This shaft joins a pipette's knob to its volume screw and its counter. Heights are from the shaft's lower end, at rest at full volume.

- A rod head, 5.2 mm across, pushes up on the lower end with up to 7.4 N.
- A counter drum must turn with the shaft while the shaft slides through it. Its slot is 3.1 mm wide with 4.9 mm round ends, and its top is at 8.2 mm.
- A non-turning nut, 1/4-40 UNS, spans 29.2 to 41.9 mm. From this setting the shaft may rise one turn and sink 19, then must stop positively on the nut.
- Above the nut is a fixed 9 mm hole.
- The knob stem seats at 61.6 mm and has a 5.92 mm bore, 12 mm deep.

At full volume, a full press moves the shaft down 15.7 mm. At lower settings the shaft starts lower and the press is shorter, as it ends at the same lowest point. Knob torque is up to 60 N·mm. Yearly need: 30,000.

The drum's slot sets the flats. When pressed, the shaft sinks 15.7 mm past a slot top at 8.2 mm, so the flats must reach 23.9 mm; they run to 24.5 mm. They are 3 mm apart on a 4.6 mm tail. Taken as a 3 × 3.5 mm bar, that section sees less than 10 MPa at 60 N·mm.

Both setting stops are on the shaft. A groove for a 4 mm E-clip has its upper face at 28.6 mm, one pitch under the nut. A shoulder at 54.0 mm stands 19 pitches above it. The shoulder is 8 mm across and passes the 9 mm hole with 0.5 mm a side. A 2.5 mm relief below it lets the threading tool run out.

The top is a 6 mm spigot, 12 mm long, with a straight knurl that drives the stem; the press is 0.08 mm. Stainless 303 cuts freely. The shaft is turned from 8 mm bar, whose own surface forms the largest diameter, and then the flats are milled.

The part in FreeCAD (millimetres):

```python
"""Plunger shaft. The spigot has a straight knurl, which drives from the stem.

Names that end in _Z are heights above the foot of the pipette's handle; the part itself is drawn from the shaft's lower end, at SHAFT_Z.
"""

import FreeCAD as App
import Part
from FreeCAD import Vector

SCREW_D = 6.35
PITCH = 0.635
TURNS = 18
BLOW_OUT = 3
STROKE = (TURNS + 2) * PITCH
OVERRUN = PITCH  # the stops lie one turn beyond 100 and 1000 µL
FLOOR_Z, FLOOR_T = 96.5, 2.5  # the upper stop
SHAFT_D, SPIGOT_D, SPIGOT_L, RELIEF, CENTRE = 8, 6, 12, 2.5, 0.9
TAIL_D, KEY_AF, KEY_L, KEY_CUTTER = 4.6, 3, 24.5, 4
CLIP_D = 4
CLIP_GROOVE = 0.8
NUT_H = 2 * SCREW_D
NUT_Z = FLOOR_Z - NUT_H
CLIP_Z = NUT_Z - OVERRUN
THREAD_Z, SHOULDER_Z = CLIP_Z - 2.5, FLOOR_Z + TURNS * PITCH + OVERRUN
STOP_T = 1.5
STOP_Z = FLOOR_Z + FLOOR_T + BLOW_OUT
STEM_Z = STOP_Z + STOP_T + STROKE
WHEEL_Z = 31.2
POST_H = 23.4
SHAFT_Z = WHEEL_Z + POST_H


def outline(points):
    """A face through the points, on XZ (radius, height) of a round piece."""
    corners = [Vector(r, 0, z) for r, z in points]
    return Part.Face(Part.makePolygon(corners + corners[:1]))


tail, screw, bar, spigot = TAIL_D / 2, SCREW_D / 2, SHAFT_D / 2, SPIGOT_D / 2
start, groove, shoulder, seat = (z - SHAFT_Z for z in (THREAD_Z, CLIP_Z, SHOULDER_Z, STEM_Z))
shaft = outline([(0, CENTRE), (CENTRE, 0), (tail - 0.3, 0), (tail, 0.3), (tail, start - screw + tail), (screw, start),
                 (screw, groove - CLIP_GROOVE), (CLIP_D / 2, groove - CLIP_GROOVE), (CLIP_D / 2, groove), (screw, groove),
                 (screw, shoulder - RELIEF), (tail, shoulder - RELIEF), (tail, shoulder), (bar - 0.3, shoulder),
                 (bar, shoulder + 0.3), (bar, seat), (spigot, seat), (spigot, seat + SPIGOT_L - 1),
                 (spigot - 0.5, seat + SPIGOT_L), (0, seat + SPIGOT_L)]).revolve(Vector(0, 0, 0), Vector(0, 0, 1), 360)

cutter_r = KEY_CUTTER / 2
for y in (-(KEY_AF + KEY_CUTTER) / 2, (KEY_AF + KEY_CUTTER) / 2):  # two flats drive the drum
    left, right = Vector(-bar, y - cutter_r, KEY_L), Vector(-bar, y + cutter_r, KEY_L)
    sides = Part.makePolygon([left, Vector(-bar, y - cutter_r, -1), Vector(-bar, y + cutter_r, -1), right])
    end = Part.Arc(right, Vector(-bar, y, KEY_L + cutter_r), left).toShape()
    flat = Part.Face(Part.Wire(sides.Edges + [end])).extrude(Vector(2 * bar, 0, 0))
    shaft = shaft.cut(flat)

result = shaft
Part.show(result)
```
